A robot's turntable needs a target on its rim that trips an inductive limit switch when the table has turned 162 degrees from its middle position. The target sits on a flat 259 mm from the turning axis, 20 mm high and 45 mm long, with an M6 thread 12 mm deep at its centre, and that centre passes the switch at 166 degrees; a bearing ring of 277.5 mm radius turns with the table directly below the flat. The switch's 8 mm face stands 279 mm from the axis and senses steel at 4 mm. It must stay off up to 160 degrees and on until at least 168, past the rubber stop. Two per robot, 200 a year.

The switch senses steel, so this is a block of S235 flat bar, sawn, drilled and counterbored, then blackened.

Its thickness sets the gap. At 18 mm the middle of the outer face runs at 277 mm, 2 mm from the switch and within half a millimetre of the ring's edge; the face is flat, so its ends run at 277.7 mm and pass the switch at 1.3 mm. Its length sets the angles: 40 mm at that radius covers 4.1 degrees each side of the centre, so the end reaches the switch's middle at about 162 degrees and the block stays in front of it until 170. At 160 degrees the end is still about 5 mm short of the switch's face.

One M6 screw holds it, 20 mm long, which reaches 8.5 mm into the table's thread. Its counterbore is 6.5 mm deep, so that the 6 mm head lies only 0.5 mm below the face: near 166 degrees the switch faces that head, from 2.5 mm. In a counterbore 8 mm deep the head would pass at 4 mm, the limit of the switch's range, and an inductive switch is sure only to about 81% of that, 3.2 mm; it might go off before 168 degrees. The head's socket leaves the switch less steel than a plain face does, so this spot is still to be tested. The block is 20 mm high, so its underside rests on the ring and it cannot turn on its single screw.

The part in build123d (millimetres):

```python
"""Waist dog, built outward from the table's flat: its back lies at z = 0, x runs along its height and y along its length."""

import math
from build123d import *

def polar(radius, angle, centre=(0, 0)):
    return centre[0] + radius * math.cos(math.radians(angle)), centre[1] + radius * math.sin(math.radians(angle))


CLEAR = {3: 3.4, 4: 4.5, 5: 5.5, 6: 6.6, 8: 9, 10: 11, 12: 13.5}  # ISO 273
HEAD = {3: 5.5, 4: 7, 5: 8.5, 6: 10, 8: 13, 10: 16, 12: 18}  # ISO 4762
WAIST_DOG = (20, 40, 18)
FLIP = Rot(180, 0, 0)
FROM_TOP = (Align.CENTER, Align.CENTER, Align.MAX)


def around(circles, grow=0):
    """The outline that runs anticlockwise round circles (x, y, r); a negative r is a hollow, 0 a sharp corner."""
    circles = [(x, y, r + grow) for x, y, r in circles]
    pairs = list(zip(circles, circles[1:] + circles[:1]))
    normals = [math.degrees(math.atan2(b[1] - a[1], b[0] - a[0]) - math.acos((a[2] - b[2]) / math.dist(a[:2], b[:2]))) for a, b in pairs]
    with BuildSketch() as sketch:
        with BuildLine():
            for (a, b), before, after in zip(pairs, normals[-1:] + normals, normals):
                if a[2]:
                    sweep_angle = (after - before) % 360 - 360 * (a[2] < 0)
                    ThreePointArc(*[polar(a[2], before + sweep_angle * k / 2, a) for k in range(3)])
                Line(polar(a[2], after, a), polar(b[2], after, b))
        make_face()
    return sketch.sketch


def corners(points):
    """The circles that round the corners (x, y, r) of an anticlockwise polygon."""
    circles = []
    for before, here, after in zip(points[-1:] + points, points, points[1:] + points[:1]):
        a, b = [(Vector(p[:2]) - Vector(here[:2])).normalized() for p in (before, after)]
        centre = Vector(here[:2]) + (a + b) * here[2] / a.cross(b).length
        circles.append((centre.X, centre.Y, math.copysign(here[2], b.cross(a).Z)))
    return circles


def oblong(x0, x1, y0, y1, r=0):
    return corners([(x0, y0, r), (x1, y0, r), (x1, y1, r), (x0, y1, r)])


def top(z):
    return Plane.XY.offset(z), 1


def mouths(side, points):
    plane, out = side
    return [plane.location * Pos(*p) * (FLIP if out < 0 else Pos()) for p in points]


features = []  # the feature tree of the pieces built so far
CENTRE = [(0, 0)]


def note(kind, **sizes):
    features.append(dict(kind=kind, **sizes))


def slab(sketch, z0, z1, mode=Mode.ADD):
    extrude(Pos(0, 0, z0) * sketch, z1 - z0, dir=(0, 0, 1), mode=mode)
    note("slab" if mode == Mode.ADD else "window", sketch=sketch, z0=z0, z1=z1)


def block(x0, x1, y0, y1, z0, z1, r=0, mode=Mode.ADD):
    slab(around(oblong(x0, x1, y0, y1, r)), z0, z1, mode)


def sink(places, d, depth):
    with Locations(*places):
        Cylinder(d / 2, depth, align=FROM_TOP, mode=Mode.SUBTRACT)


def counterbored(side, points, m, depth, sunk=None):
    """Clearance holes for cap screws, whose heads bear at sunk below the face."""
    sunk = sunk or m + 0.5
    sink(mouths(side, points), CLEAR[m], depth)
    sink(mouths(side, points), HEAD[m] + 1, sunk)
    note("hole", places=mouths(side, points), d=CLEAR[m], depth=depth, through=True)
    note("counterbore", places=mouths(side, points), d=HEAD[m] + 1, depth=sunk)


high, long, thick = WAIST_DOG
with BuildPart() as part:
    block(-high / 2, high / 2, -long / 2, long / 2, 0, thick)
    counterbored(top(thick), CENTRE, 6, thick, 6.5)  # no deeper: the switch has to sense the screw's head

result = part.part
```
